A rover's electronics sit in a box-shaped frame. This part closes the front of it and carries a small stereo camera in a hood.

Requirements, with heights from the frame's underside and widths from its middle:
- The frame is 396 mm wide. Side walls 1 mm thick lie on its flanks.
- Screw holes in the corner posts: ±188 mm, at heights of 31.5 and 251.5 mm.
- The deck's front flange hangs down to 272 mm, just outside this part's plane.
- The camera hood stands on the outer face. Its two screws come from inside, at ±60 mm and a height of 235 mm.
- A 3.5 mm camera lead passes midway between them, through a rubber grommet for a 16 mm hole.
- Load: hood and camera, well under 1 kg, on rough ground.
- Sun, dust and bare hands.
- One a year.

With less than a kilogram to carry, this can be the lightest panel that still lies flat. I choose 1 mm 5052-H32, cut by laser and powder coated white to keep the sun's heat out.

It is 398 mm wide, so it also covers the thickness of both side walls. It is 271 mm high and ends 1 mm below the deck's flange, so the deck can be lifted without touching it.

Four 4.8 mm holes clear the tapping screws into the posts, and two more take the hood's screws. The 16 mm hole for the grommet lies between those two, behind the hood, where no dust blows straight at it.

There are no folds: the posts stiffen the two upright edges. Both faces have their edges broken before coating, for the hands and so that the powder holds there.

CAD program (CadQuery, mm):

```python
"""Front wall, drawn flat: x from the frame's middle, y the height above the ground. The frame's underside is at y = 310."""

import cadquery as cq

SHEET_HOLE = 4.8  # clears a 4.2 screw
FRAME_Y = 198
FRAME_LOW = 310
FRAME_TOP = 603
RAIL = 20
RAIL_H = 30
RAIL_Y = FRAME_Y - RAIL / 2
POST_L = FRAME_TOP - RAIL_H - FRAME_LOW - RAIL
POST_Z, POST_SCREW = FRAME_LOW + RAIL + POST_L / 2, 110
SKIN = 1
WALL_TOP = 581
GROMMET_HOLE = 16
STEREO_Z = 545
STEREO_SCREW = 60

end_wall = (
    cq.Workplane("XY", origin=(0, FRAME_LOW, 0))
    .box(2 * (FRAME_Y + SKIN), WALL_TOP - FRAME_LOW, SKIN, centered=(True, False, False))
    .edges("|Z")
    .fillet(2)
)

end_screws = (
    cq.Workplane("XY", origin=(0, POST_Z, 0))
    .rarray(2 * RAIL_Y, 2 * POST_SCREW, 2, 2)
    .circle(SHEET_HOLE / 2)
    .extrude(SKIN)
)

stereo_holes = (
    cq.Workplane("XY", origin=(0, STEREO_Z, 0))
    .pushPoints([(-STEREO_SCREW, 0), (STEREO_SCREW, 0)])
    .circle(SHEET_HOLE / 2)
    .extrude(SKIN)
    .pushPoints([(0, 0)])
    .circle(GROMMET_HOLE / 2)
    .extrude(SKIN)
)

result = end_wall.cut(end_screws).cut(stereo_holes)
```
